The side brush of a robot vacuum sweeps dirt from skirting boards, and this case carries its motor and gears above the floor. With the brush's upright axis as datum, in mm (inboard, ahead), the motor is at (35.5, −1.4) and 2 mm gear pins stand at (32, 8.5) and (17.5, 6). Gear tip radii are 7.9 and 11.2 at the pins and 14.5 at the brush, whose gear has a 4 mm upper stub; the stack hangs to 10.9 below the motor's face. The motor has a 6.4 mm boss, two M3 holes 17 apart and a pinion 7.2 across. Chassis bosses end level with the motor's face at (18, 24) and (19, −12). Torque at the brush peaks at 0.13 N·m, grit and hair are everywhere, and the yearly need is 500,000.

Grit and hair call for a closed, greased case, and the brush gear's stub needs a bearing. Moulded acetal provides both: the 4 mm stub turns in a 4.15 mm blind hole in the floor, with no bush and no opening above for dirt.

The 2 mm floor carries the motor on its upper side, with the gears below. Rooms 0.5 mm larger than the gear tips are joined into one cavity with 1.6 mm walls. Bosses hold the steel pins, and two screw holes and two locating holes take a lid from below.

Two flat ears reach the chassis bosses, joined to the case by webs 7.6 mm wide. The screws are 36 mm apart, so the peak torque loads each with 0.13 / 0.036 = 3.6 N, little for a 2 mm ear.

The motor's boss fits a 6.5 mm hole, too small for the 7.2 mm pinion. The pinion is therefore pressed on after the motor is in the case. A larger hole would allow a finished motor unit but lose the boss's centring.

The model, in build123d:

```python
"""Side gear case.
x runs inboard, y to the rear and z up; the brush's axis stands at (-116, -91) and the motor's face lies at z = 0.
The case is drawn upside down, with z counted downward from the motor's face, and mirrored at the end."""

import math
from collections import namedtuple
from build123d import *

DRAFT = 0.6
LEAN = math.tan(math.radians(DRAFT))
CLEAR = 3.2
SMALL_PILOT = 1.7
GRIP, PLAY = 0.04, 0.15  # interference of pressed parts, clearance of running ones
LEAD = 0.4  # lead-in of a hole that takes a pin or bush
SIDES = (1, -1)  # left, right
PINION, GEAR_1, GEAR_2, GEAR_3 = (0.5, 12, 0.3), ((0.5, 30, -0.3), (0.6, 13, 0.3)), ((0.6, 36, -0.3), (0.7, 13, 0.3)), ((0.7, 40, -0.3), (0.8, 13, 0.3))
WHEEL_GEAR, ROLLER_GEAR, BRUSH_GEAR = (0.8, 39, -0.3), (0.7, 24, 0), (0.7, 40, -0.3)
CASE_FLOOR = 2
CASE_TOP = 11.4
CASE_WALL = 1.6
TIP_GAP = 0.5
GEAR_LOW = 2.5
END_PLAY = 0.2
PIN_D = 2
PIN_Z = 1
PIN_BOSS_D = 4.4
PIN_BOSS_Z = 3.5
DOWEL_D, DOWEL_L = 2.2, 4.5  # pegs that lead a lid onto the pins
Can = namedtuple("Can", "d length shaft flat boss pitch thread head")  # a motor's face; flat: across the shaft's flat; head: of its screws
CAN_370 = Can(24.4, 30.8, 2, 1.5, 6.4, 17, 3, 5.6)
TYRE_D = 72
AXLE = (0, TYRE_D / 2)
WHEEL_MOTOR = (-53, 39)
ROLLER_R = 14
ROLLERS = [(1, ROLLER_R), (30, ROLLER_R)]
ROLLER_MOTOR = (-11, 43.8)
BRUSH_AT = (-116, -91)
BRUSH_TURN = 52
SIDE_MOTOR = (-80.5, -89.6)
SIDE_SCREWS = [(-98, -115), (-97, -79)]


def polar(r, angle, at=(0, 0)):
    return at[0] + r * math.cos(math.radians(angle)), at[1] + r * math.sin(math.radians(angle))


def bearing(a, b):
    return math.degrees(math.atan2(b[1] - a[1], b[0] - a[0]))


def meet(a, ra, b, rb, side=1):
    """The place at ra from a and rb from b, left (1) or right (-1) of the way from a to b."""
    d = math.dist(a, b)
    return polar(ra, bearing(a, b) + side * math.degrees(math.acos((ra * ra + d * d - rb * rb) / (2 * ra * d))), a)


def centres(a, b):
    return a[0] * ((a[1] + b[1]) / 2 + a[2] + b[2])


def tip_r(gear):
    return gear[0] * (gear[1] / 2 + gear[2] + (0.9 if gear[1] < 17 else 1))


def meshed(at, gear, turn, other_at, other):
    """How far the other gear is turned so that its gap takes this gear's tooth."""
    line = bearing(at, other_at)
    return line + 180 + 180 / other[1] - (turn - line) * gear[1] / other[1]


def first_stages(motor, second, second_turn, side):
    """(place, turn) of the pinion and of the first two gears, which all three gear cases share."""
    first = meet(second, centres(GEAR_2[0], GEAR_1[1]), motor, centres(GEAR_1[0], PINION), side)
    first_turn = meshed(second, GEAR_2[0], second_turn, first, GEAR_1[1])
    return [(motor, meshed(first, GEAR_1[0], first_turn, motor, PINION)), (first, first_turn), (second, second_turn)]


WHEEL_THIRD = polar(centres(WHEEL_GEAR, GEAR_3[1]), 143, AXLE)
WHEEL_THIRD_TURN = meshed(AXLE, WHEEL_GEAR, 0, WHEEL_THIRD, GEAR_3[1])
WHEEL_SECOND = polar(centres(GEAR_3[0], GEAR_2[1]), 192, WHEEL_THIRD)
WHEEL_TRAIN = [*first_stages(WHEEL_MOTOR, WHEEL_SECOND, meshed(WHEEL_THIRD, GEAR_3[0], WHEEL_THIRD_TURN, WHEEL_SECOND, GEAR_2[1]), -1), (WHEEL_THIRD, WHEEL_THIRD_TURN), (AXLE, 0)]
ROLLER_SECOND = polar(centres(ROLLER_GEAR, GEAR_2[1]), 68, ROLLERS[0])
ROLLER_TRAIN = first_stages(ROLLER_MOTOR, ROLLER_SECOND, meshed(ROLLERS[0], ROLLER_GEAR, 0, ROLLER_SECOND, GEAR_2[1]), -1)
SIDE_SECOND = polar(centres(BRUSH_GEAR, GEAR_2[1]), -19, BRUSH_AT)
SIDE_TRAIN = first_stages(SIDE_MOTOR, SIDE_SECOND, meshed(BRUSH_AT, BRUSH_GEAR, BRUSH_TURN, SIDE_SECOND, GEAR_2[1]), -1)
WHEEL_MOTOR_TURN, ROLLER_MOTOR_TURN, SIDE_MOTOR_TURN = (bearing(train[0][0], train[1][0]) + 90 for train in (WHEEL_TRAIN, ROLLER_TRAIN, SIDE_TRAIN))


def lobes_of(can, train, *more):
    """(place, inner radius) of each round room of a gear case."""
    return [(train[0][0], (can.pitch + can.head) / 2 + 0.6), *[(at, tip_r(gear) + TIP_GAP) for at, gear in ((train[1][0], GEAR_1[0]), (train[2][0], GEAR_2[0]), *more)]]


def waist(lobes, a, b, side):
    """The place of a lid's screw or peg, in the waist between two lobes."""
    return meet(lobes[a][0], lobes[a][1] + 2.6, lobes[b][0], lobes[b][1] + 2.6, side)


SIDE_LOBES = lobes_of(CAN_370, SIDE_TRAIN, (BRUSH_AT, BRUSH_GEAR))
SIDE_LID_SCREWS = [waist(SIDE_LOBES, 0, 1, 1), waist(SIDE_LOBES, 2, 3, 1)]
SIDE_DOWELS = [waist(SIDE_LOBES, 1, 2, 1), waist(SIDE_LOBES, 0, 2, -1)]
SIDE_PINS = [at for at, _ in SIDE_TRAIN[1:]]


def outline(points):
    """A closed sketch; a third number rounds that corner."""
    corners = [p[:2] for p in points]
    if sum(a[0] * b[1] - b[0] * a[1] for a, b in zip(corners, corners[1:] + corners[:1])) < 0:
        corners.reverse()
    with BuildSketch() as sketch:
        Polygon(*corners, align=None)
        for x, y, r in (p for p in points if len(p) > 2 and p[2]):
            fillet(sketch.vertices().sort_by_distance((x, y, 0))[0], r)
    return sketch.sketch


def drawn(sketch, z0, z1, lean=DRAFT):
    """The sketch extruded from z0 to z1, its sides leaning in on the way."""
    with BuildPart() as feature:
        extrude(Pos(0, 0, z0) * sketch, amount=z1 - z0, dir=(0, 0, 1))
        if lean:
            draft([f for f in feature.faces() if abs(f.normal_at().Z) < 0.5], Plane.XY.offset(z0), lean if z1 > z0 else -lean)
    return feature.part


def plate(points, z0, z1, lean=DRAFT):
    return drawn(outline(points), z0, z1, lean)


def rib(a, b, t, z0, z1, lean=DRAFT):
    return plate([polar(t / 2, bearing(a, b) + turn, end) for end, turn in ((a, 90), (a, -90), (b, -90), (b, 90))], z0, z1, lean)


def post(at, d, z0, z1, lean=DRAFT):
    """A round boss or core, d across at z0 and narrower toward z1."""
    base = Plane((*at, z0), x_dir=(0, 1, 0), z_dir=(0, 0, z1 - z0))
    length = abs(z1 - z0)
    return Solid.make_cone(d / 2, d / 2 - length * math.tan(math.radians(lean)), length, base) if lean else Solid.make_cylinder(d / 2, length, base)


def bore(at, d, z0, z1):
    return post(at, d, z0, z1, 0)


def pilot(at, d, mouth, end):
    """A cored hole for a thread-forming screw, d across half way down."""
    return post(at, d + abs(end - mouth) * LEAN, mouth, end)


def lead_in(at, d, mouth, toward):
    """The funnel at the mouth of a hole."""
    return post(at, d + 2 * LEAD, mouth, mouth + math.copysign(2 * LEAD, toward - mouth), 35)


def cut(*tools):
    add(list(tools), mode=Mode.SUBTRACT)


def mirrored(part):
    with BuildPart() as other:
        add(part.mirror(Plane.XY))
    return other.part


def motor_screws(can, at, turn):
    return [polar(s * can.pitch / 2, turn, at) for s in SIDES]


def motor_seat(can, at, turn, z0, z1):
    return [bore(at, can.boss + 0.1, z0, z1), *[bore(screw_at, can.thread + 0.3, z0, z1) for screw_at in motor_screws(can, at, turn)]]


def case_walls(lobes, pins, screws, dowels, can, motor_turn):
    """Adds floor, walls, pin seats, lid bosses and motor seat of a gear case to the part in hand."""
    outer = [(at, 2 * (r + CASE_WALL)) for at, r in lobes] + [(at, 5.6) for at in screws + dowels]
    add([post(at, d, 0, CASE_TOP) for at, d in outer])
    cut(*[post(at, 2 * r + 0.2, CASE_TOP, CASE_FLOOR) for at, r in lobes])
    add([bore(at, PIN_BOSS_D, CASE_FLOOR, PIN_BOSS_Z) for at in pins])
    cut(*[bore(at, PIN_D - GRIP / 2, PIN_Z, CASE_TOP) for at in pins], *[lead_in(at, PIN_D, PIN_BOSS_Z, 0) for at in pins], *[pilot(at, SMALL_PILOT, CASE_TOP, CASE_FLOOR) for at in screws])
    cut(*[post(at, DOWEL_D + 0.1, CASE_TOP, CASE_TOP - DOWEL_L - 1) for at in dowels], *[lead_in(at, DOWEL_D, CASE_TOP, 0) for at in dowels])
    cut(*motor_seat(can, lobes[0][0], motor_turn, 0, CASE_FLOOR))


with BuildPart() as case:
    add([bore(at, 8, 0, CASE_FLOOR) for at in SIDE_SCREWS] + [rib(at, SIDE_SECOND, 7.6, 0, CASE_FLOOR, 0) for at in SIDE_SCREWS])
    case_walls(SIDE_LOBES, SIDE_PINS, SIDE_LID_SCREWS, SIDE_DOWELS, CAN_370, SIDE_MOTOR_TURN)
    add(bore(BRUSH_AT, 8, CASE_FLOOR, GEAR_LOW - END_PLAY))
    cut(bore(BRUSH_AT, 4 + PLAY, PIN_Z, GEAR_LOW), *[bore(at, CLEAR, 0, CASE_FLOOR) for at in SIDE_SCREWS])

result = mirrored(case.part)
```
